This part is the insulating face of a car charging connector, and it enters a GB/T inlet: from the flange's front, z forward and y up, a block 51.6 mm across at its root and 50.7 at its tip, 33.5 long, with a flat at y 18.8. It holds 6 mm pins at (0, 0), (±16, 0) and (±8, −13.9) in 14.5 mm bores and 3 mm pins at (±8, 11.2) in 10 mm bores, all 29 mm deep; the pins enter from behind with O-rings of 1 mm cord, and their collars, 3 mm wider than the pins, lie between z −4.2 and a retainer at z −5.7 on 2.9 mm screws at (0, ±9.5). The handle's end, also at z −5.7, takes 2.9 mm screws at (±22.5, 18) and (±9, −27.5) through a 2 mm gasket to be squeezed by a quarter, and 2.2 mm screws at (±11, 29.3) above the gasket; a 10 mm wide latch works through the flange from y 22 to 32.5.

Live pins, heat and drops call for a stiff, flame-retardant insulator: glass-filled nylon, moulded in one piece. The standard fixes the front; my work is behind it.

A solid block would sink and warp. I hollow it from the back to leave a 2.5 mm floor under the bores, and long core pins remove the lumps between them.

Round each pin a tube runs back to z −4.2 and supports its collar. In it the O-ring's bore is 1.6 mm wider than the pin, so 1 mm cord sits in a 0.8 mm gap, squeezed 20%. A 15° lead-in, 1.1 mm long with rounded edges, keeps the ring from being cut on its way in.

The flange is 4.2 mm thick and rises as a brow over the latch's 11.2 mm slot. Four studs, 1.5 mm high, meet the handle and stop the 2 mm gasket at a quarter squeezed.

The part in CadQuery (millimetres):

```python
"""Head."""

import math

import cadquery as cq

DRAFT = 1
PILOT_D = 2.3
CLEAR_D = 3.4
BOSS_D = 6
PILOT_DEEP = 8.5
STATIONS = [  # point on the back, point on the belly, half width
    ((-5.7, 34), (-5.7, -32.5), 32), ((-28, 34), (-28, -32), 31), ((-52, 33.8), (-50, -31), 29), ((-74, 33), (-70, -27), 26),
    ((-94, 31), (-87, -20.5), 22.5), ((-112, 28.3), (-103, -12.5), 19.3), ((-130, 24), (-117, -10.5), 17.3),
    ((-148, 17.5), (-131, -17), 17), ((-171, 6.5), (-151, -31), 19.5), ((-196, -7.5), (-172, -48), 22.8)]
FRONT = STATIONS[0][0][0]
SILL_Z = 21.5
HOOK_W = 10
BLOCK_D, BLOCK_L, BLOCK_FLAT, BLOCK_DRAFT, BORE_DEEP = 51.6, 33.5, 18.8, 0.75, 29
CONTACTS = {"PE": (0, 0), "L": (16, 0), "N": (-16, 0), "L2": (8, -13.9), "L3": (-8, -13.9), "CC": (8, 11.2), "CP": (-8, 11.2)}  # L2 and L3 stay unwired
LARGE, SMALL = list(CONTACTS.values())[:5], list(CONTACTS.values())[5:]
POWER_PIN = (6, 29.5, 3.6)
SIGNAL_PIN = (3, 18.5, 1.5)
FLANGE_R = 33
FLANGE_T = 4.2
COLLAR_T = 1.5
RING_BORE = 1.6
RING_ROOM = 1.4
LEAD_IN, LEAD_ANGLE, LEAD_R = 1.1, 15, 0.2  # length, angle and edge radius at the mouth of each O-ring's bore, to ISO 3601-2
LEAD_RISE = LEAD_IN * math.tan(math.radians(LEAD_ANGLE))
RETAINER_Z = -FLANGE_T - COLLAR_T
GASKET_HOLE = 3
CORING = {5: [(-17.3, 11.5), (17.3, 11.5)], 4.4: [(-18.3, -10.6), (18.3, -10.6), (0, -21.1)], 3.4: [(0, 14.6)]}
RETAINER_SCREWS = [(0, -9.5), (0, 9.5)]
HEAD_SCREWS, COVER_SCREWS, HEAD_SEAT = [(22.5, 18), (-22.5, 18), (9, -27.5), (-9, -27.5)], [(-11, 29.3), (11, 29.3)], -2.4
HEAD_STOPS = [(s * x, y) for x, y in ((24.4, 10.5), (17.5, -20)) for s in (1, -1)]  # limit the gasket's squeeze to a quarter


def rounds(places, d, z0, z1, taper=0):
    """Posts or holes, d across at z0, that narrow toward z1."""
    length = abs(z1 - z0)
    origin, direction = cq.Vector(0, 0, 0), cq.Vector(0, 0, 1 if z1 > z0 else -1)
    if taper:
        end = d / 2 - length * math.tan(math.radians(taper))
        post = cq.Solid.makeCone(d / 2, end, length, origin, direction)
    else:
        post = cq.Solid.makeCylinder(d / 2, length, origin, direction)
    return each(places, z0, post)


def pilots(places, z0, z1, d=PILOT_D):
    """Holes for tapping screws."""
    return rounds(places, d + 0.1, z0, z1, 0.6)


def flatted(d, flat):
    x = math.sqrt((d / 2) ** 2 - flat ** 2)
    return cq.Sketch().arc((-x, flat), (0, -d / 2), (x, flat)).close().assemble()


def ring_seat(d):
    """The room for the O-ring of a pin: a bore behind a lead-in with rounded edges"""
    bore = (d + RING_BORE) / 2
    mouth, deep = bore + LEAD_RISE, LEAD_IN + RING_ROOM
    half = (
        cq.Sketch()
        .polygon([(0, -1), (mouth + 0.5, -1), (mouth + 0.5, 0), (mouth, 0), (bore, LEAD_IN), (bore, deep), (0, deep), (0, -1)])
        .vertices(cq.selectors.NearestToPointSelector((mouth, 0, 0))).fillet(LEAD_R)
        .reset()
        .vertices(cq.selectors.NearestToPointSelector((bore, LEAD_IN, 0))).fillet(1)
        .reset()
    )
    return cq.Workplane("XZ").placeSketch(half).revolve(360, (0, 0, 0), (0, 1, 0)).val()


def each(places, z, part):
    return (
        cq.Workplane("XY", origin=(0, 0, z))
        .pushPoints(places)
        .eachpoint(lambda loc: part.moved(loc), True)
    )


floor = BLOCK_L - BORE_DEEP
back = floor - 2.5

outline = (
    cq.Sketch()
    .circle(FLANGE_R)
    .push([(0, 9)]).circle(26)  # the brow over the latch
    .reset()
    .clean()
)
part = (
    cq.Workplane("XY", origin=(0, 0, -FLANGE_T))
    .placeSketch(outline)
    .extrude(FLANGE_T, taper=DRAFT)
    .cut(rounds(HEAD_SCREWS, 5.8, 0, HEAD_SEAT))
    .cut(rounds(COVER_SCREWS, 4.5, 0, HEAD_SEAT + 0.5))
)

block = (
    cq.Workplane("XY")
    .placeSketch(flatted(BLOCK_D, BLOCK_FLAT).vertices().fillet(6).reset())
    .extrude(BLOCK_L, taper=BLOCK_DRAFT)
    .faces(">Z").edges().chamfer(0.5)
)
cavity = (
    cq.Workplane("XY", origin=(0, 0, -FLANGE_T))
    .placeSketch(flatted(BLOCK_D - 4.5, BLOCK_FLAT - 2.2))
    .extrude(FLANGE_T + back, taper=DRAFT)
)
part = part.union(block).cut(cavity)

for d, places in CORING.items():
    part = part.cut(rounds(places, d, back, BLOCK_L - 2.5, 0.6))
for places, bore, pin in ((LARGE, 14.5, POWER_PIN[0]), (SMALL, 10, SIGNAL_PIN[0])):
    part = (
        part.cut(rounds(places, bore + 0.25, BLOCK_L, floor, 0.5))
        .union(rounds(places, pin + 4.2, back, -FLANGE_T, DRAFT))
        .cut(rounds(places, pin + 0.15, floor, -FLANGE_T))
        .cut(each(places, -FLANGE_T, ring_seat(pin)))
    )

latch = (
    cq.Workplane(cq.Plane((0, SILL_Z + 5.9, 0), (1, 0, 0), (0, 0, -1)))
    .rect(HOOK_W + 1.2, 11.8)
    .extrude(FLANGE_T, taper=DRAFT)
)
part = (
    part.union(rounds(RETAINER_SCREWS, BOSS_D + 0.2, back, RETAINER_Z, DRAFT))
    .cut(pilots(RETAINER_SCREWS, RETAINER_Z, RETAINER_Z + PILOT_DEEP))
    .union(rounds(HEAD_STOPS, GASKET_HOLE - 0.3, -FLANGE_T, FRONT, DRAFT))
    .union(rounds(COVER_SCREWS, 4.8, -FLANGE_T, FRONT, DRAFT))
    .cut(rounds(HEAD_SCREWS, CLEAR_D, 0, -FLANGE_T))
    .cut(rounds(COVER_SCREWS, 2.7, 0, FRONT))
    .cut(latch)
)

result = part
```
